- Job: cover the round assembly opening in the roof of a robot's turret, between the two cheeks that hold the upper arm.
- Datum: the waist axis on the roof's flat top; x forward, y to the side.
- Opening: 68 mm across, centred on the datum.
- The flat roof runs from x = -46 to 53, and the cheeks stand 88 mm apart.
- M3 threads at (39.5, ±24).
- M6 threads at (-30, ±27.5) take two polyurethane stop buffers, each 25 mm across with an 8 mm stud. They stand on top of this part.
- When the arm runs into its rear stop at peak torque, each buffer presses down with about 0.8 kN.
- It is in plain view, and comes off only for work on the waist joint.
- 400 a year.

Two of the four fixings are already there: the buffers' studs can clamp the rear end, so only the front needs screws of its own. A flat plate does the rest.

It is 1.2 mm steel sheet, cut by laser and painted like the casting. This takes little from the buffers' 8 mm studs, which keep 6.8 mm in the roof. Each buffer stands mostly over solid roof, so the 0.8 kN passes through the sheet into the casting. Steel also bears the buffer's pressure without creeping, which a plastic lid might not.

The outline is 90 × 80 mm with 6 mm corners. It overlaps the opening by 11 mm at front and rear and by 6 mm at the sides, and stays 4 mm off each cheek. The holes are 3.4 mm for M3 and 6.6 mm for M6.

CAD program (build123d, mm):

```python
"""Turret hatch."""

import math
from types import SimpleNamespace as Sizes
from build123d import *

SHEET = 1.2
CLEAR = {3: 3.4, 4: 4.5, 5: 5.5, 6: 6.6}
FLOOR = Plane.XY
HATCH_PLATE = (90, 80)
HATCH_SCREWS = [(39.5, 24), (39.5, -24)]
BUFFER = Sizes(d=25, h=8, m=6, stud=8)
ROOF_BUFFERS = [(-30, 27.5), (-30, -27.5)]


def plate_outline(size, radius, at=(0, 0)):
    with BuildSketch() as outline:
        with Locations(at):
            RectangleRounded(*size, radius)
    return outline.face()


def prism(plane, face, start, end, mode=Mode.ADD, taper=0):
    extrude(plane.offset(start).location * face, amount=abs(end - start), dir=plane.z_dir * math.copysign(1, end - start), taper=taper, mode=mode)


def rods(plane, points, d, start, end, mode=Mode.ADD):
    add([Solid.make_cylinder(d / 2, abs(end - start), Plane(plane.from_local_coords((*p, min(start, end))), plane.x_dir, plane.z_dir)) for p in points], mode=mode)


def holes(plane, points, d, start, end):
    rods(plane, points, d, start, end, Mode.SUBTRACT)


def flat_plate(outline, screws, m, t=SHEET):
    with BuildPart() as plate:
        prism(FLOOR, outline, 0, t)
        holes(FLOOR, screws, CLEAR[m], 0, t)
    return plate.part


with BuildPart() as hatch:
    add(flat_plate(plate_outline(HATCH_PLATE, 6), HATCH_SCREWS, 3))
    holes(FLOOR, ROOF_BUFFERS, CLEAR[BUFFER.m], 0, SHEET)

result = hatch.part
```
